This plate carries a wire straightener up and down; the whole head may weigh 5 kg. Datum: the lifting screw's axis, at the plate's top. x points to the pay-off.

- Below: 16 mm guide shafts at (±50, ±40), spigots 10 x 2 mm, tapped M5; the lifting screw, tapped M4; an M6 stop rod at (-56, 0).
- Above: M10 roller axles at (-60, -15.5), (-15, -15.5), (30, -15.5) and (71, ±25).
- A slide on PTFE strips sweeps x -57 to 27, y -6 to 79, between two gibs. Their 8.9 mm feet, y 4 to 79, need guiding walls at x -57 and 27, and M4 threads at x -61 and 31, y 14 and 69.
- The slide's lug hangs through the plate and sweeps x -24 to 4, y 8 to 53.
- Cylinder bracket: 50 mm wide about x -10, against an edge at y 60; two M5, 41 mm apart.
- Wire guides: 6 mm plates, 40 mm wide about y 0, outer faces at x -84 and 94; feet underneath 24 mm wide, 4 mm thick, 17 mm long from the outer face. Each foot has two M4 screws, 12 mm apart, 11 mm in from that face.

The wire pulls 200 N along x, 15 mm up. Fifty a year.

Everything on the head is placed by this plate, and all of it is lifted. Milled from 10 mm aluminium it weighs about 0.46 kg; steel would take 1.3 kg of the 5 kg allowed.

- **Outline.** 170 x 110 mm reaches from one wire guide to the other. Two tails run 19 mm further back, one on each side of the cylinder bracket, so that slide and gibs are carried to y 79.
- **Running face.** It is hard anodised, because the slide's strips rub on it. The M4 screw that holds the lifting screw has its head sunk 0.3 mm below the face, as the slide passes over it.
- **Gibs.** Grooves 9 mm wide and 1.5 mm deep locate them, with inner walls 84 mm apart. They break off round the axles at x -60 and 30, whose M10 threads keep the full 10 mm.
- **Shafts.** Their four seats are bored in one set-up, to match the bushings. A 3 mm sink above and a 2.2 mm recess below leave 4.8 mm of metal over each shaft.
- **Lug.** A slot of 30 x 48 mm clears its sweep by 1 mm at the sides and 1.5 mm at the ends.

The part in CadQuery (millimetres):

```python
"""Carriage."""

import cadquery as cq

G_EIGHTH, G_QUARTER = 9.73, 13.16
PITCH = {2: 0.4, 3: 0.5, 4: 0.7, 5: 0.8, 6: 1, 8: 1.25, 10: 1.5, 20: 1.5, G_EIGHTH: 0.907, G_QUARTER: 1.337}  # M20: gland thread, EN 60423
CLEARANCE = {3: 3.4, 4: 4.5, 5: 5.5, 6: 6.6, 8: 9}
COUNTERSINK = {4: 8.96}  # ISO 10642
shaft_grid = (100, 80)
shaft_step_d = 10
shaft_recess = 2.2
shaft_screw_bore, shaft_screw_sink = 10, 3  # low heads leave a web of 4.8 over each shaft
stop_rod_x = -56
carriage_l, carriage_w, carriage_t, carriage_r = 170, 110, 10, 10
carriage_at = (7, 5)
head_sink = 0.3  # the slide runs over the head of the M4 screw that holds the lifting screw
carriage_back = carriage_at[1] + carriage_w / 2
wire_d = 5
roller_d = 26
roller_pitch = 45
slide_x = -15
plain_at = [(slide_x + k * roller_pitch, -(roller_d + wire_d) / 2) for k in (-1, 0, 1)]
tall_x, tall_pitch = 71, 50
tall_at = [(tall_x, k * tall_pitch / 2) for k in (-1, 1)]
guide_w = 40
guide_t = 6
guide_faces = (-84, 94)
guide_foot_l, guide_foot_w, guide_foot_t, guide_foot_r, guide_screw, guide_pitch = 17, 24, 4, 6, 11, 12  # its seat leaves 5 round the next axle's thread
guide_seat, guide_notch, corner_relief_d = (2 * guide_foot_l + 0.4, guide_foot_w + 0.1), guide_w + 0.2, 3
sole_l = 60
slide_front = 19
gib_span = 102
gib_foot = 9
gib_front = 4
gib_sink = 1
gib_shim_t = 0.5
gib_screw = 5
gib_pitch = 55
gib_back = slide_front + sole_l
gib_l = gib_back - gib_front
tail_right, tail_r, tail_gap, pocket_r = 38, 2, 57, 3  # the carriage runs on under the gibs, on both sides of the cylinder bracket
groove_land = 14  # the gibs' grooves leave this much plate round the roller axles, whose threads keep their whole length
gib_y = gib_back - gib_l / 2
stroke = 25
cylinder_x = -10
lug_w = 28
lug_t = 6
lug_y = 36
lug_foot_l = 20
lug_way, lug_way_at = (lug_w + 2, lug_foot_l + stroke + 3, 3.5), (cylinder_x, lug_y + (lug_foot_l - lug_t - stroke) / 2)
fork_pitch = 41
fork_thread = 12.5


def grid(dx, dy, at=(0, 0)):
    """The corners of a rectangle; a pair if one side is 0."""
    return [(at[0] + x, at[1] + y) for x in sorted({-dx / 2, dx / 2}) for y in sorted({-dy / 2, dy / 2})]


def pockets(points, length, width, r, height, z=0):
    """Rounded rectangles at these points, extruded from z."""
    outline = cq.Sketch().push(points).rect(length, width).reset().vertices().fillet(r)
    return cq.Workplane("XY", origin=(0, 0, z)).placeSketch(outline).extrude(height)


def tapped(places, d, depth):
    """Blind threads, with their core holes three pitches deeper."""
    thread = places.circle(d / 2).extrude(depth)
    core = places.circle(round(d - PITCH[d], 1) / 2).extrude(depth + 3 * PITCH[d], combine=False)
    return thread.union(core)


guide_screw_at = grid(0, guide_pitch, (guide_faces[0] + guide_screw, 0)) + grid(0, guide_pitch, (guide_faces[1] - guide_screw, 0))
guide_corner_at = grid(0, guide_notch - 1, (guide_faces[1] - guide_t + 0.5, 0))
gib_screw_at = grid(gib_span - 2 * gib_screw, gib_pitch, (slide_x, gib_y))

left = carriage_at[0] - carriage_l / 2
right = left + carriage_l
front = carriage_back - carriage_w
p = (
    cq.Workplane("XY")
    .polyline([
        (left, front),
        (right, front),
        (right, carriage_back),
        (tail_right, carriage_back),
        (tail_right, gib_back),  # tail under the gibs
        (left, gib_back),
    ])
    .close()
    .extrude(-carriage_t)
    .edges("|Z and (<X or >X)")
    .fillet(carriage_r)
    .edges(cq.selectors.NearestToPointSelector((tail_right, carriage_back, -carriage_t / 2)))
    .fillet(pocket_r)
    .edges(cq.selectors.NearestToPointSelector((tail_right, gib_back, -carriage_t / 2)))
    .fillet(tail_r)
)
p = p.cut(pockets([(cylinder_x, gib_back)], tail_gap, 2 * (gib_back - carriage_back), pocket_r, -carriage_t))
p = p.cut(pockets([lug_way_at], *lug_way, -carriage_t))  # way for the drive lug

groove_at = grid(gib_span - gib_foot, carriage_w + groove_land, plain_at[1])
p = p.cut(pockets(groove_at, gib_foot, carriage_w, pocket_r, -gib_sink - gib_shim_t))  # the grooves locate the gibs

p = p.cut(pockets([(x, 0) for x in guide_faces], *guide_seat, guide_foot_r, guide_foot_t, -carriage_t))  # seats of the wire guides
p = p.cut(cq.Workplane("XY", origin=(guide_faces[1], 0, 0)).rect(2 * guide_t, guide_notch).extrude(-carriage_t))
p = p.pushPoints(guide_corner_at).hole(corner_relief_d)  # frees the notch's corners

p = (
    p.pushPoints(grid(*shaft_grid))
    .cboreHole(CLEARANCE[5], shaft_screw_bore, shaft_screw_sink)
    .faces(">Z")
    .edges("%CIRCLE")
    .filter(lambda e: abs(2 * e.radius() - shaft_screw_bore) < 0.005)
    .chamfer(0.3)
)
p = p.cut(
    cq.Workplane("XY", origin=(0, 0, -carriage_t))
    .pushPoints(grid(*shaft_grid))
    .circle(shaft_step_d / 2)
    .extrude(shaft_recess)
)

p = (
    p.pushPoints([(0, 0)])
    .cskHole(CLEARANCE[4], COUNTERSINK[4] + 2 * head_sink, 90)  # M4 screw that holds the lifting screw
    .pushPoints(plain_at + tall_at)
    .hole(10)  # M10
    .pushPoints(gib_screw_at + guide_screw_at)
    .hole(4)  # M4
    .pushPoints([(stop_rod_x, 0)])
    .hole(6)  # M6
)

fork_places = cq.Workplane("XZ", origin=(cylinder_x, carriage_back, -carriage_t / 2)).pushPoints(grid(fork_pitch, 0))
p = p.cut(tapped(fork_places, 5, fork_thread))

result = p
```
